A bank of upright UV lamps has a protective mesh in front, carried by four vertical bars. Halfway up, the bars need support from the back panel. Design that support; 20 are needed a year.

Take the middle of the panel's front face as datum, y toward the mesh.
- Lamps, 26 mm in diameter, pass at x = 0, ±74 and ±148, y = 36. They are put in from the mesh side and must touch nothing here.
- The bars are 15 mm square, at x = ±37.5 and ±187.5, with their backs at y = 55. The outer two are fastened here with M4 screws, and the inner two only lean on it.
- Screws come through the panel at x = ±185.
- Leads run up close to the panel, between the lamps.
- Width: 435 mm at most.
- Someone may push a bar with 100 N.

The part stands in full UV-C light.

A push on a bar goes straight back to the panel, so a plain shelf on edge does the job. I rout it from 25 mm plywood, 434 mm wide and 70 mm deep. How the wood lasts under UV-C is still to be tested.

Five slots, 32 mm wide and open to the front, let the lamps in sideways with 3 mm of air round them. Behind each slot 20 mm of wood runs through unbroken. Four 14 mm holes near the panel pass the leads between the lamps.

The bars sit in notches 15 mm deep. These are 28 mm wide because their corners are rounded to 6.5 mm, which leaves just 15 mm of flat floor for a bar. Beside the inner notches only 6.5 mm of wood remains, so the edges need care in handling.

The 25 mm thickness leaves 9.5 mm on each side of the 6 mm holes for the threaded inserts. The rear edge has two 2.8 mm pilot holes for the panel screws.

CAD program (CadQuery, mm):

```python
"""Middle ledge."""

import cadquery as cq

BOTH = (-1, 1)
SEAM = 0.5
PANEL_W = 435
LEDGE_D, LEDGE_T, LEDGE_SCREW_X, LEDGE_PILOT = 70, 25, 185, (2.8, 28)
TUBE_PITCH = 74
TUBE_OFF = 36
TUBES = 5
TUBE_X = [(k - (TUBES - 1) / 2) * TUBE_PITCH for k in range(TUBES)]
TUBE_SLOT = 32  # in the middle ledge, open toward the guard: a tube goes in sideways and touches only its holders
LEAD_WAYS, LEAD_WAY_D = [(x + TUBE_PITCH / 2, 11) for x in TUBE_X[:-1]], 14  # holes for the leads, midway between the lamps
RIB = 15
RIB_X = (-187.5, -37.5, 37.5, 187.5)
RIB_NOTCH = (28, 6.5)
INSERT = (8, 10, 6)


def ledge_blank():
    notches = (
        cq.Workplane("XY")
        .pushPoints([(x, LEDGE_D) for x in RIB_X])
        .rect(RIB_NOTCH[0], 2 * RIB)
        .extrude(LEDGE_T)
        .edges("|Z")
        .fillet(RIB_NOTCH[1])
    )
    return (
        cq.Workplane("XY")
        .box(PANEL_W - 2 * SEAM, LEDGE_D, LEDGE_T, centered=(True, False, False))
        .cut(notches)
        .pushPoints(LEAD_WAYS)
        .circle(LEAD_WAY_D / 2)
        .cutBlind(LEDGE_T)
        .copyWorkplane(cq.Workplane("XZ", origin=(0, 0, LEDGE_T / 2)))
        .pushPoints([(s * LEDGE_SCREW_X, 0) for s in BOTH])
        .hole(LEDGE_PILOT[0], LEDGE_PILOT[1])
        .copyWorkplane(cq.Workplane("ZX", origin=(0, LEDGE_D - RIB, LEDGE_T / 2)))
        .pushPoints([(0, s * RIB_X[-1]) for s in BOTH])
        .hole(INSERT[2], INSERT[1] + 2)
    )


tube_slots = (
    cq.Workplane("XY")
    .pushPoints([(x, LEDGE_D) for x in TUBE_X])
    .slot2D(2 * (LEDGE_D - TUBE_OFF) + TUBE_SLOT, TUBE_SLOT, 90)
    .extrude(LEDGE_T)
)

result = ledge_blank().cut(tube_slots)
```
